A leg exoskeleton carries its battery at the small of the wearer's back, on a stiff waist band. Design the holder for the pack. Five are needed a year.

- Pack: 68 wide, 38 deep, 132 mm high, 660 g. It goes in and out from above, and a separate lid closes the top.
- The pack's underside has a 16 × 8.4 mm power outlet in the middle and a 5.6 mm charging socket 22 mm to one side. Both plugs must go in with the pack in place.
- Band: flat, 50 mm high, 3 mm thick, with M3 threads 49 mm either side of the middle and 10 mm above and below its centreline.
- Shoulder straps leave 126 mm free between them.
- The pack's underside sits 17 mm below the band's centreline.
- Dry indoor use; the wearer may lean against a wall.

Five cases a year can't carry a mould, so the case is sintered from PA12 powder, which also makes the deep pocket without draft.

The pocket is 69 × 39 × 132.5 mm, which leaves the pack 0.5 mm on each side. Walls and floor are 2.5 mm.

A flange 112 mm wide, 36 mm high and 5 mm thick lies against the band. It fits between the straps and within the band's height. Its four 3.4 mm holes sit outside the pocket, so a driver reaches the screws with the pack in place.

Two round ribs, 9 mm across, run down the sides. They give the lid's screws 10 mm of depth without taking room from the pack.

The floor has a 22 × 14.4 mm window for the outlet's plug and a 13.6 mm hole for the charger's. Each is larger than its socket, because the plug bodies are. The floor left round them carries the pack.

The part in build123d (millimetres):

```python
"""Battery case. X across the wearer, Y backward from the band, Z up to its mouth at z = 0."""

from build123d import *

CLEAR = {3: 3.4, 4: 4.5, 5: 5.5}
TAPPING_PILOT = 2.3
TOP_RIVETS = (-10, 10)
BELT_V = 220
PACK, CASE_WALL, CASE_V, CASE_EAR, CASE_RIB = (68, 132, 38), 2.5, 268, 49, 9  # 7S2P pack of 18650 cells
OUTLET, CHARGER = (16, 8.4, 8), (-22, 5.6, 9)  # in the pack's underside: its XT60 socket; where its charging socket lies, across and deep


def drilled(points, d, depth=40, plane=Plane.XY):
    """Holes of one size, square to a plane and to this depth on both sides of it."""
    with Locations(plane), Locations(*points):
        Cylinder(d / 2, 2 * depth, mode=Mode.SUBTRACT)


def across(y):
    """The plane at this y that looks along +Y; its points are (x, -z)."""
    return Plane((0, y, 0), x_dir=(1, 0, 0), z_dir=(0, 1, 0))


BELOW = (Align.CENTER, Align.CENTER, Align.MAX)
CASE = (PACK[0] + 1 + 2 * CASE_WALL, PACK[1] + 0.5 + CASE_WALL, PACK[2] + 1 + 2 * CASE_WALL)
CASE_SCREWS = [(side * (CASE[0] / 2 + 2), CASE[2] / 2) for side in (-1, 1)]


def case_outline():
    with BuildSketch() as outline:
        RectangleRounded(CASE[0], CASE[2], 4, align=(Align.CENTER, Align.MIN))
        with Locations(*CASE_SCREWS):
            Circle(CASE_RIB / 2)
    return outline.sketch


belt = BELT_V - CASE_V - CASE[1] / 2
with BuildPart() as case:
    extrude(case_outline(), -CASE[1])
    with BuildSketch(across(0)):
        with Locations((0, -belt)):
            RectangleRounded(2 * CASE_EAR + 14, 36, 6)
    extrude(amount=5)
    with Locations((0, CASE[2] / 2, 0)):
        Box(PACK[0] + 1, PACK[2] + 1, PACK[1] + 0.5, align=BELOW, mode=Mode.SUBTRACT)
    drilled([(side * CASE_EAR, -belt + v) for side in (-1, 1) for v in TOP_RIVETS], CLEAR[3], plane=across(0))
    drilled(CASE_SCREWS, TAPPING_PILOT, 10)
    with BuildSketch(Plane((0, CASE[2] / 2, -CASE[1]))):  # for the lead's plug and the charger's
        RectangleRounded(OUTLET[0] + 6, OUTLET[1] + 6, 3)
        with Locations((CHARGER[0], 0)):
            Circle(CHARGER[1] / 2 + 4)
    extrude(amount=CASE_WALL, mode=Mode.SUBTRACT)

result = case.part
```
